Close and carry a drone's 6.5 kg lithium battery with this lid; it must hold IP67 and not feed a fire. Datum is the middle of the case's rim plane, x across and y along. The rim is 126 x 238 mm with 10 mm corners and carries a foam gasket 3.5 mm wide and 2 mm thick. Four case posts end 14 mm up at (±48, ±106), with 2.4 mm holes. Inside, 7 mm leads arch at x = ±12 beyond y = ±64, centred 10 mm up, and a 2 mm lead at x = -39 reaches 16 mm. Four contact sleeves, 11 mm across, stand 17.5 mm up at (±12, ±107), and a hollow key post of the case, 9 x 18 mm, stands 18 mm up at (35, 105). A bent 10 mm rod handle has M5 threaded ends at (0, ±45). A 12 mm push button needs a seat within thumb's reach of it. A latch 25 mm up swings over the last 16 mm of the +x side at y = 0. Snatched up, the pack pulls three times its weight, 190 N. 8,000 a year.

The lid is moulded in flame-retardant PC-ABS, tough enough for a pack that gets dropped and knocked. It is a tray with 3 mm walls whose top lies 24 mm above the case's rim, 1 mm under the latch.

Four bosses land on the posts before the edge reaches the case. That stops the edge at 1.35 mm and squeezes the gasket by a third, however hard the screws are driven. The screws sit in wells and share the 190 N snatch as 48 N each.

The handle bolts on from inside through two 5.5 mm holes. Two ribs, 9 mm deep and 190 mm long, run beside them at x = ±8 to stiffen the roof, just clear of the leads. They are 1.8 mm thick, so that they hardly mark the top.

Recesses 0.8 mm deep take 1 mm O-rings under the handle's feet and round the lid screws. The button has a 12 mm hole at x = 30. Six low ribs lie on top.

A 20 mm hole in the roof at (35, -75) takes a bought IP67 battery vent, for the case has none. Without it, gas from a failing cell could only force the lid off its gasket: 0.1 bar on the 119 x 231 mm within it already lifts with 275 N, more than the snatch. The vent's membrane breathes and bursts open at about 0.05 bar, when the lift is 137 N; it is sized for the gas of one cell. It sits beyond the handle's end, so that the hot gas blows past the hand that carries the pack, and has room for a flange and nut 30 mm across.

The model, in build123d:

```python
"""Battery lid, as it sits on the pack: the case's rim plane, the brief's datum, is at z = 336."""

import math
from build123d import *

SIDES = (-1, 1)


def oblong(x0, x1, y0, y1, r=0):
    return [(x0, y0, r), (x1, y0, r), (x1, y1, r), (x0, y1, r)]


def pairs(*spots):
    """Each spot and its twin across the XZ plane."""
    return [(x, side * y, *rest) for x, y, *rest in spots for side in SIDES]


DRAFT = 1
ARM_Z = 300
BEAM_H = 60
BEAM_TOP = ARM_Z + BEAM_H / 2
BATTERY_TOP = 360
BAY_TOP = BEAM_TOP + 3
LID_RIB_H = 2
LID_RIBS = pairs((-30, 78), (-15, 78), (0, 78))
BATTERY_RIM = oblong(-63, 63, -119, 119, 10)
BATTERY_SEAM = BAY_TOP + 3
LID_GAP = 1.35
LID_SCREWS = pairs((-48, 106), (48, 106))
LID_SEAT = 350
GRIP_Y = 45
GRIP_FEET, RING_SEAT = pairs((0, GRIP_Y)), 0.8  # O-rings of 1 mm cord seal the lid's screw holes
BUTTON_AT = [(30, 0)]
GAS_VENT_AT, GAS_VENT_D = [(35, -75)], 20  # a bought vent lets out a failing cell's gas, clear of the hand on the handle


def outline(corners, z=0, inset=0, plane=Plane.XY):
    """A face on corners (x, y, radius) that run anticlockwise, drawn in all round by inset."""
    arcs = []
    for before, (x, y, r), after in zip(corners[-1:] + corners, corners, corners[1:] + corners):
        a, b = Vector(x - before[0], y - before[1]).normalized(), Vector(after[0] - x, after[1] - y).normalized()
        turn = math.atan2(a.cross(b).Z, a.dot(b))
        corner = Vector(x, y, z) + Vector(-a.Y - b.Y, a.X + b.X) * (inset / (1 + a.dot(b)))
        reach = r and max(r - math.copysign(1, turn) * inset, 0.3) * math.tan(abs(turn) / 2)
        arcs.append((corner - a * reach, a, corner + b * reach))
    edges = []
    for (start, way, end), following in zip(arcs, arcs[1:] + arcs):
        edges += [Edge.make_tangent_arc(start, way, end)] if (end - start).length else []
        edges.append(Edge.make_line(end, following[0]))
    return plane * Face(Wire(edges))


def prism(corners, z0, z1, draft=0, inset=0, mode=Mode.ADD, plane=Plane.XY):
    """Extrudes an outline from z0 to z1, narrowing by its draft."""
    if not draft:
        return extrude(outline(corners, z0, inset, plane), amount=z1 - z0, dir=plane.z_dir, mode=mode)
    return loft([outline(corners, z0, inset, plane), outline(corners, z1, inset + slope(z1 - z0, draft), plane)], ruled=True, mode=mode)


def slope(height, draft=DRAFT):
    return abs(height) * math.tan(math.radians(draft))


def turned(profile):
    """A solid of revolution about Z from corners (r, z)."""
    return Solid.revolve(Face(Wire.make_polygon([(r, 0, z) for r, z in profile])), 360, Axis.Z)


def spin(profile, spots=((0, 0),), mode=Mode.ADD, plane=Plane.XY):
    """Revolves a profile at each spot."""
    add([plane * Pos(*spot) * turned(profile) for spot in spots], mode=mode)


def boss(spots, d, z0, z1, draft=DRAFT, mode=Mode.ADD, plane=Plane.XY):
    """A round boss, or with Mode.SUBTRACT a cored hole: d across at z0, narrowing toward z1."""
    spin([(0, z0), (d / 2, z0), (d / 2 - slope(z1 - z0, draft), z1), (0, z1)], spots, mode, plane)


def core(spots, d, z0, z1, draft=DRAFT / 2, plane=Plane.XY):
    boss(spots, d, z0, z1, draft, Mode.SUBTRACT, plane)


ORIGIN = [(0, 0)]

rim, roof = BATTERY_SEAM + LID_GAP, BATTERY_TOP - 3
with BuildPart() as lid:
    prism(BATTERY_RIM, rim, BATTERY_TOP, 2)
    fillet(lid.edges().group_by(Axis.Z)[-1], 3)
    prism(BATTERY_RIM, rim, roof, 2, 3, Mode.SUBTRACT)
    for x in (-8, 8):  # ribs under the handle
        prism(oblong(x - 0.9, x + 0.9, -95, 95, 0.8), roof, roof - 9, DRAFT)
    for x, y in LID_RIBS:
        prism(oblong(x - 1.2, x + 1.2, y - 18, y + 18, 1), BATTERY_TOP, BATTERY_TOP + LID_RIB_H, 5)
    boss(ORIGIN, 6, BATTERY_TOP, BATTERY_TOP + LID_RIB_H, 5)  # gate pad
    boss(LID_SCREWS, 10, LID_SEAT, roof, -DRAFT)
    core(LID_SCREWS, 6.2, LID_SEAT + 2.5, BATTERY_TOP, -DRAFT)
    core(LID_SCREWS, 3.3, LID_SEAT + 2.5, LID_SEAT)
    core(LID_SCREWS, 5.8, LID_SEAT, LID_SEAT + RING_SEAT)
    core(GRIP_FEET, 5.5, BATTERY_TOP, roof)
    core(GRIP_FEET, 8.3, BATTERY_TOP, BATTERY_TOP - RING_SEAT)
    core(BUTTON_AT, 12, BATTERY_TOP, roof, 0)
    core(GAS_VENT_AT, GAS_VENT_D, BATTERY_TOP, roof, 0)

result = lid.part
```
